Blocks hold a transformer's coils endways between steel clamps, above and below. Each coil end has four. Positions are from the coil's axis: x across the clamps, y along them, in mm.

- The gap between the coil's end and the clamp's flange is 35.
- The flange covers x = 69 to 119, but its bend, 8 in outside radius, leaves it flat only from x = 77. A stiffening rib stands over it at y = 45.
- The inner winding lies between radii 79 and 103, the outer between 113 and 143. On the +x side, where the conductors leave, the coil bulges and the outer winding stands 8 further out. Both must be held.
- Flat conductors leave the coil's end along y = 0 and reach 15 to either side.
- Four tie rods of 17 kN clamp three coils together.
- The outer winding is at 10 kV and the clamp is earthed.
- Mineral oil, up to 100 °C.
- 9,600 are needed a year.

Twelve blocks share the rods' pull at each end: 4 × 17 / 12 = 5.7 kN apiece. The material must carry that without creeping, and insulate in hot oil. Densified wood does both, and can be sawn.

The block is 35 mm high to fill the gap. It is 70 mm long, from x = 69 to 139, and so crosses both windings. Where the coil bulges, it stops up to 9 mm short of the outer winding's edge, but still covers over two thirds of that winding's thickness. It is 30 mm wide, centred under the rib at y = 45, where the flange is stiffest. Its inner side is then at y = 30, which leaves 15 mm to the conductors.

The flat of the flange, from x = 77 to 119, bears on 42 × 30 mm of it, at 5,700 / 1,260 = 4.5 MPa.

At nearly ten thousand a year, the shape is kept to a plain rectangle. Strip is planed to 30 × 35 mm and each block is one saw cut, with no drilling. It is glued in place.

The part in OpenSCAD (millimetres):

```openscad
// Coil block. The origin is the middle of its lower face, 104 across and 45 along from the coil's axis.

$fn = 96;

CORE_W = 135;  // width of the core's widest steel strip
WINDOW_H = 405;
LOWER_YOKE_Z = 221;
YOKE_SPAN = WINDOW_H + CORE_W;
CLAMP_H = 90;
COIL_H = 380;
COIL_Z = LOWER_YOKE_Z + (YOKE_SPAN - COIL_H) / 2;
BLOCK_L = 70;
BLOCK_W = 30;
BLOCK_H = COIL_Z - LOWER_YOKE_Z - CLAMP_H / 2;

module coil_block() {
    translate([-BLOCK_L / 2, -BLOCK_W / 2, 0])
        cube([BLOCK_L, BLOCK_W, BLOCK_H]);
}

coil_block();
```
